Design the front shell of a hinged oval locket, 10,000 a year, 2 g at most. With the back's edge as datum, it closes on an oval of 30 x 24.5 mm and over a hoop of 29.2 x 23.7 mm that stands up to 1.3 mm high. Halfway along one long side, a sprung nib with 45 degree flanks stands 0.38 mm out of the hoop, which is 1.5 mm high there. Its flat top, 0.6 mm long, spans 0.43 to 0.83 mm up; the nib should stay pressed in by 0.17 mm when shut. Along the other side run two 1.5 mm hinge tubes, from 1.64 to 5.4 mm either side of the middle, their axis 0.8 mm outside the wall, midway in the 0.06 mm gap that the two shells' edges keep there, and their outer ends cut at 45 degrees, longest next to the wall. They are soldered to the front; the back's own tube, 3.2 mm long, turns between them. A fingernail opens it. The inside is bare and should sparkle. No nickel; up to 4 mm deep.

At 2 g the shell has to be thin, so it is drawn from 0.3 mm brass C260, 3.6 mm deep, and silver plated. The restriking punch coins 61 shallow dapples into the inside, 0.07 mm deep, which catch the light and leave 0.23 mm of metal.

Clipping leaves two useful remains of the flange. One is a nail lip, 2.5 mm wide and standing out 0.35 mm. The other is a pair of shoulders that fill the wedge between the curved wall and the straight hinge tubes, ending at the same 45 degrees.

The nib's seat is a slot of 1.8 x 0.85 mm pierced from the side, because a dimple would lock the shell onto its punch. It starts 0.3 mm from the edge. There the nib's lower flank still overlaps the wall by 0.17 mm, which draws the lid down. The slot ends at 1.15 mm, just inside the 1.2 mm straight wall, and the lip backs the narrow band below it.

CAD program (FreeCAD, mm):

```python
"""Lid, drawn mouth up: its edge lies at z = 0 and the dome below, so heights above the back's edge run down here.

The hinge is at +X, the nail lip and the nib's slot at -X.
"""

from math import asin, cos, pi, radians, sin, sqrt, tan
import FreeCAD as App
import Part
from FreeCAD import Vector

LENGTH, WIDTH, SHEET = 30, 24.5, 0.3
DEPTH = 3.6
WALL, CORNER_R = 1.2, 0.9  # the straight wall is tall enough to carry the hinge and the nib's seat
LIP_WIDTH, LIP_OUT = 2.5, 0.35  # nail lip on the lid
DAPPLE_ROWS, DAPPLE_PITCH, DAPPLE_R, DAPPLE_DEPTH = 4, 2.4, 10, 0.07
DAPPLE_CAP = 12  # degrees: half the angle of each facet on the punch
NIB_Z = 0.63
NIB_TOP = 0.4
CATCH = 0.3  # the lid's edge springs the nib in by this much, with 1.5 N; about 3 N at the lip opens it
CATCH_PRELOAD = 0.17  # what is left of it when shut, and draws the lid onto the back's edge
SLOT_LENGTH, SLOT_HEIGHT = 1.8, 0.85  # the nib's seat is pierced behind the lip, since a dimple would not leave the punch
SLOT_Z = NIB_Z - NIB_TOP / 2 - CATCH + CATCH_PRELOAD + SLOT_HEIGHT / 2
TUBE_D = 1.5
SEAT_GAP = 0.05  # solder under a shell's own knuckles, and running room for the other's; a rod in the jig holds them so
MIDDLE_LENGTH = 3.2
END_PLAY = 0.04  # a side, set by spacers in the jig
HINGE_LENGTH, SLANT = 10.8, 45  # between the slanted ends, on the axis
SEAT_R = TUBE_D / 2 + SEAT_GAP
REACH = WIDTH / 2 + SEAT_R  # from the axis to a shell's centre; no seat is cut into the thin walls
KNUCKLE_START = MIDDLE_LENGTH / 2 + END_PLAY
SHOULDER_START = KNUCKLE_START + SHEET


def crown_radius():
    """Of the dome, across the oval; it runs tangent into the corner radius."""
    flat, rise = WIDTH / 2 - CORNER_R, DEPTH - WALL
    return (flat**2 + rise**2 - CORNER_R**2) / (2 * (rise - CORNER_R))


def dome(inset=0):
    """The solid form of a shell, inset from its outside; it stands SHEET above the edge, to be trimmed there."""
    crown_r, across = crown_radius(), WIDTH / 2 - inset
    slope = asin((WIDTH / 2 - CORNER_R) / (crown_r - CORNER_R))
    corner_r, turn = CORNER_R - inset, (pi / 2 - slope) / 2

    def on_crown(angle):
        return Vector((crown_r - inset) * sin(angle), 0, crown_r - DEPTH - (crown_r - inset) * cos(angle))

    bottom, top = Vector(0, 0, inset - DEPTH), Vector(0, 0, SHEET)
    rim, wall_end = Vector(across, 0, SHEET), Vector(across, 0, -WALL)
    corner_mid = Vector(across - corner_r + corner_r * cos(turn), 0, -WALL - corner_r * sin(turn))
    blend = on_crown(slope)
    profile = [
        Part.LineSegment(bottom, top),
        Part.LineSegment(top, rim),
        Part.LineSegment(rim, wall_end),
        Part.Arc(wall_end, corner_mid, blend),
        Part.Arc(blend, on_crown(slope / 2), bottom),
    ]
    face = Part.Face(Part.Wire([curve.toShape() for curve in profile]))
    form = face.revolve(Vector(0, 0, 0), Vector(0, 0, 1), 360)
    stretch = (LENGTH / 2 - inset) / across
    oval = App.Matrix()
    oval.A22 = stretch
    return form.transformGeometry(oval)


def hinge_plan(short):
    """Corners of the wedge between the hinge's slanted ends, in the lid; it ends so far short of the axis."""
    side = [(REACH - x, HINGE_LENGTH / 2 + x * tan(radians(SLANT))) for x in (2 * TUBE_D, short)]
    return [(x, -y) for x, y in side] + side[::-1]


def lid_room():
    """The inside of the lid, with oval rows of shallow dapples."""
    spots = [(0, 0)]
    for row in range(1, DAPPLE_ROWS + 1):
        turns = [2 * pi * (k + row / 2) / (6 * row) for k in range(6 * row)]
        spots += [(row * DAPPLE_PITCH * cos(t), row * DAPPLE_PITCH * LENGTH / WIDTH * sin(t)) for t in turns]
    floor_r, centre_z = crown_radius() - SHEET, crown_radius() - DEPTH
    stretch = (LENGTH / 2 - SHEET) / (WIDTH / 2 - SHEET)
    dapples = []
    for x, y in spots:
        drop = sqrt(floor_r**2 - x**2 - (y / stretch) ** 2)
        spot = Vector(x, y, centre_z - drop)
        normal = Vector(x, y / stretch**2, -drop).normalize()
        centre = spot - normal * (DAPPLE_R - DAPPLE_DEPTH)
        dapples.append(Part.makeSphere(DAPPLE_R, centre, normal, 90 - DAPPLE_CAP, 90, 360))
    return dome(SHEET).fuse(dapples)


def lid_tabs():
    """What is left of the lid's flange: the hinge's shoulders and the nail lip."""
    corners = [Vector(x, y, 0) for x, y in hinge_plan(TUBE_D / 2)]
    wedge = Part.Face(Part.makePolygon(corners + corners[:1])).extrude(Vector(0, 0, -SHEET))
    gap = Part.makeBox(2 * REACH, 2 * SHOULDER_START, 4 * SHEET, Vector(-REACH, -SHOULDER_START, -2 * SHEET))
    shoulders = wedge.cut(gap)
    middle = Vector(-WIDTH / 2, 0, 0)
    ellipse = Part.Ellipse(middle + Vector(0, LIP_WIDTH / 2, 0), middle - Vector(LIP_OUT, 0, 0), middle)
    outline = Part.ArcOfEllipse(ellipse, -pi / 4, 5 * pi / 4)  # closed by a chord within the wall
    chord = Part.LineSegment(outline.EndPoint, outline.StartPoint)
    lip = Part.Face(Part.Wire([outline.toShape(), chord.toShape()])).extrude(Vector(0, 0, -SHEET))
    return [shoulders, lip]


def slot_outline():
    """The slot's outline, just outside the lid."""
    x, r = -WIDTH / 2 - 2 * SHEET, SLOT_HEIGHT / 2
    y = SLOT_LENGTH / 2 - r
    low, high = -SLOT_Z - r, -SLOT_Z + r
    curves = [
        Part.LineSegment(Vector(x, -y, low), Vector(x, y, low)),
        Part.Arc(Vector(x, y, low), Vector(x, y + r, -SLOT_Z), Vector(x, y, high)),
        Part.LineSegment(Vector(x, y, high), Vector(x, -y, high)),
        Part.Arc(Vector(x, -y, high), Vector(x, -y - r, -SLOT_Z), Vector(x, -y, low)),
    ]
    return Part.Wire([curve.toShape() for curve in curves])


slot = Part.Face(slot_outline()).extrude(Vector(4 * SHEET, 0, 0))
above = Part.makeBox(2 * LENGTH, 2 * LENGTH, DEPTH, Vector(-LENGTH, -LENGTH, 0))

body = dome().fuse(lid_tabs()).cut(above).cut(slot).removeSplitter()
result = body.cut(lid_room())
Part.show(result)
```
